- A pinion unit drives a gantry bridge along a rack. This part is its mounting face on a welded post.
- Datum: the height of the pinion's axis, on the post's centre line.
- Post: 120 mm square tube; it ends 115 mm below the datum.
- Pinion unit: a 35 mm thick plate with slots for four M12 x 55 bolts, 60 mm apart across and 90 mm in height, with 2.5 mm washers.
- Adjuster: a 16 mm thick block, 90 mm below the datum, held by two M8 x 30 countersunk screws, 30 mm apart.
- Load, 160 mm in front of the face and 185 mm to the side: 8.5 kN across the post, 3.3 kN down and 3 kN square to the face.
- The pinion must stand true to the rack.
- 48 a year.

Two of the forces turn the unit about an upright line: 8.5 x 0.16 + 3 x 0.185 = 1.9 kN·m. Over 60 mm and two bolts that is about 16 kN a bolt, and the downward force adds 3 kN. A tightened M12 holds 38 kN or so.

The post's wall is no place for such threads, so an S235 plate is welded on, 20 mm thick once it is faced. The bolts reach 17.5 mm into it and the adjuster's screws 14 mm.

It is as wide as the post, 120 mm, and 200 mm high. It runs from the post's lower end at 115 mm below the datum, which takes in the adjuster, to 85 mm above it, 40 mm beyond the upper bolts.

The outline is laser cut from 25 mm plate, which leaves 5 mm to face off. Welding would tilt the face and with it the pinion, so facing, drilling and tapping come afterwards.

CAD program (build123d, mm):

```python
"""Hanger pad."""

from collections import namedtuple
from build123d import *

Tube = namedtuple("Tube", "w h wall r")  # walls of closed tubes
PAD_T = 20
POST = Tube(120, 120, 8, 12)
HANGER_PAD_H, HANGER_PAD_DROP = 200, 15
SLOTS = (60, 90)
PUSH_Y = 90
PUSH_FIX_X = 15
PITCH = {6: 1, 8: 1.25, 10: 1.5, 12: 1.75, 16: 2, 20: 2.5}
COUNTERBORE, COUNTERBORE_DEPTH = 18, 11  # DIN 974, for M10
X, Y, Z = Vector(1, 0, 0), Vector(0, 1, 0), Vector(0, 0, 1)
STANDING = (Align.CENTER, Align.CENTER, Align.MIN)
Bore = namedtuple("Bore", "at along d depth kind", defaults=["plain"])  # plain, tapped, blind (tapped), reamed, socket (blind, reamed), countersunk, counterbored


def grid(dx, dy, x=0, y=0):
    return [(x + i * dx / 2, y + j * dy / 2) for i in (-1, 1) for j in (-1, 1)]


def from_top(points, d, top, kind="plain", depth=None):
    return [Bore((x, y, top), (0, 0, -1), d, depth or top, kind) for x, y in points]


def on(origin, z=Z, x=None):
    """A place with its z axis along z and its x axis along x."""
    return Plane(origin, x_dir=x if x is not None else Y if abs(Vector(z).X) > 0.9 else X, z_dir=z).location


def drill(holes):
    """Cuts a hole table into the piece that is being built."""
    for d, depth, kind in sorted({hole[2:] for hole in holes}):
        with Locations(*[on(hole.at, hole.along) for hole in holes if hole[2:] == (d, depth, kind)]):
            Cylinder(d / 2, depth, align=STANDING, mode=Mode.SUBTRACT)
            if kind == "blind":
                Cylinder((d - PITCH[d]) / 2, depth + 2 * PITCH[d], align=STANDING, mode=Mode.SUBTRACT)
            if kind == "countersunk":
                Cone(d, 0, d, align=STANDING, mode=Mode.SUBTRACT)
            if kind == "counterbored":
                Cylinder(COUNTERBORE / 2, COUNTERBORE_DEPTH, align=STANDING, mode=Mode.SUBTRACT)


HANGER_PAD_HOLES = from_top(grid(*SLOTS), 12, PAD_T, "tapped") + from_top([(x, -PUSH_Y) for x in (-PUSH_FIX_X, PUSH_FIX_X)], 8, PAD_T, "tapped")
length = POST.w
width = HANGER_PAD_H
thickness = PAD_T
holes = HANGER_PAD_HOLES
corner = 5
centre = (0, -HANGER_PAD_DROP)

with BuildPart() as part:
    with BuildSketch(), Locations(centre):
        RectangleRounded(length, width, corner)
    extrude(amount=thickness)
    drill(holes)

result = part.part
```
